Lost-motion link between a spring crank and the camshaft of a switch. Angles are about the shaft, from straight back towards up.

The crank carries two pins of 5.05 mm at 16 mm radius. At OFF they stand at 131° and -41°, and to switch ON they turn 90° towards smaller angles. The shaft, 6 mm square, must stay still for the first 35° in either direction and then follow for 55°. Along the shaft there is 3.4 mm between the crank and a thrust ring. A housing shoulder behind the shaft ends the travel, with hollows of 5.75 mm radius centred at 16 mm radius, ±41°.

Normal switching takes 2.4 N m. If a contact welds and the operator forces the handle, it is 14 N m. Greased, indoors, 10,000 a year.

A flat plate can hold both the free travel and the square, so I pierce and blank it from 3 mm S500MC and zinc plate it. That leaves 0.4 mm of end play.

Two arms carry curved slots 5.9 mm wide, so the pins run clear of both sides. Because a slot is wider than its pin, each end is drawn in by 1.4°, and the free travel comes out at 35°. The arms are 12 mm wide, which leaves 3 mm of steel round the slots. Their rounded ends meet the housing's hollows.

At 14 N m each pin pushes with 14 / 0.016 / 2 = 440 N if they share, or 29 MPa on 5.05 × 3 mm. The 6.1 mm square hole is the weak place. Pressure rising towards its corners peaks near 67 MPa in normal use but near 390 MPa in the welded case. DC01 yields at 280 MPa at most, so in that steel the hole would bruise, some 110 MPa over. That is why the plate is S500MC, which yields at 500 MPa or more and so keeps at least 110 MPa in hand. The welded case still needs a test.

The model, in build123d:

```python
"""Driver. The crank pins run free in its slots, clear of both sides, for the first part of the throw."""

from math import cos, radians, sin
from build123d import *

ADD, CUT = Mode.ADD, Mode.SUBTRACT
SQUARE = 6
THROW = 90
FREE_TRAVEL = 35
CRANK_R = 16
DEAD_CENTRE = 86
DRIVER_T = 3  # S500MC; in DC01 a forced handle would bruise the square hole
LOBE_W = 12
SLOT_W = 5.9
SLOT_SHORT = 1.4


def polar(r, angle):
    return r * cos(radians(angle)), r * sin(radians(angle))


PIN_ANGLES = [end * DEAD_CENTRE + THROW / 2 for end in (1, -1)]


def discs(d, *places, mode=ADD):
    with Locations(*places or [(0, 0)]):
        Circle(d / 2, mode=mode)


def outline(points, r=0, mode=ADD):
    with BuildSketch() as shape:
        area = sum(a[0] * b[1] - a[1] * b[0] for a, b in zip(points, points[1:] + points[:1]))
        Polygon(*(points if area > 0 else points[::-1]), align=None)
        if r:
            fillet(shape.vertices(), r)
    add(shape.sketch, mode=mode)


with BuildPart() as driver:
    with BuildSketch():
        discs(18)
        for width, mode in ((LOBE_W, ADD), (SLOT_W, CUT)):
            for angle in PIN_ANGLES:
                with BuildLine(mode=Mode.PRIVATE) as arc:
                    CenterArc((0, 0), CRANK_R, angle - FREE_TRAVEL + SLOT_SHORT, FREE_TRAVEL - 2 * SLOT_SHORT)
                if mode == ADD:
                    outline([(0, 0), polar(CRANK_R, angle - FREE_TRAVEL - 15), polar(CRANK_R, angle + 15)])
                SlotArc(arc.edge(), width, mode=mode)
        Rectangle(SQUARE + 0.1, SQUARE + 0.1, mode=CUT)
    extrude(amount=DRIVER_T)

result = driver.part
```
